- Ties the two top rails of a seabed crawler's frame. Five alike per vehicle, 20 a year.
- The rails are 60 mm square 6061 box, with inner faces 440 apart. Tops must be flush.
- Some members carry a cradle for two instrument housings, about 0.5 kN. From the member's middle, the cradle has an M5 screw 85 to each side.
- An M10 clamp rod stands at the middle. Its nut pulls up against the inside of the member's top and must be reached from below.
- Three of the five have a lifting plate welded on at mid-length. A hard lift puts up to 9 kN upward there.
- Works in sea water and must drain when hoisted.

The worst load is the lift. Taken as hinged at its ends, the member sees 9 kN × 440 / 4 = 0.99 kN m. A 60 × 60 × 5 box, less its holes at the middle, has a section modulus of about 12,900 mm³, so the stress is 77 MPa. Welded 6061 yields above 100. The same box as the rails also makes the tops flush and welds like to like.

It is sawn to 440 and drilled in a jig. The top has an 11 mm hole for the rod and two tapped M5 holes at 85 from the middle, with 5 mm of thread in the wall. Under the rod a 26 mm hole passes a socket for the M10 nut, and lets the water out. All five are drilled alike, so one jig serves and none can be put in the wrong place.

The part in CadQuery (millimetres):

```python
"""Cross member."""

import cadquery as cq

CLEAR = {3: 3.2, 4: 4.5, 5: 5.5, 6: 6.6, 8: 9, 10: 11, 12: 13.5, 16: 17.5, 20: 22}

BOX = 60
BOX_WALL = 5
RAIL_X = 250
SPANNER_HOLE = 26
CRADLE_SCREW_XS = (-85, 85)

length = 2 * RAIL_X - BOX
top = cq.Workplane("XY", origin=(0, 0, BOX / 2))
bottom = cq.Workplane("YX", origin=(0, 0, -BOX / 2))

result = (
    cq.Workplane("YZ")
    .rect(BOX, BOX)
    .rect(BOX - 2 * BOX_WALL, BOX - 2 * BOX_WALL)
    .extrude(length / 2, both=True)
    .copyWorkplane(top)
    .pushPoints([(0, 0)])
    .hole(CLEAR[10], BOX_WALL)
    .copyWorkplane(bottom)
    .pushPoints([(0, 0)])
    .hole(SPANNER_HOLE, BOX_WALL)
    .copyWorkplane(top)
    .pushPoints([(x, 0) for x in CRADLE_SCREW_XS])
    .hole(5, BOX_WALL)
)
```
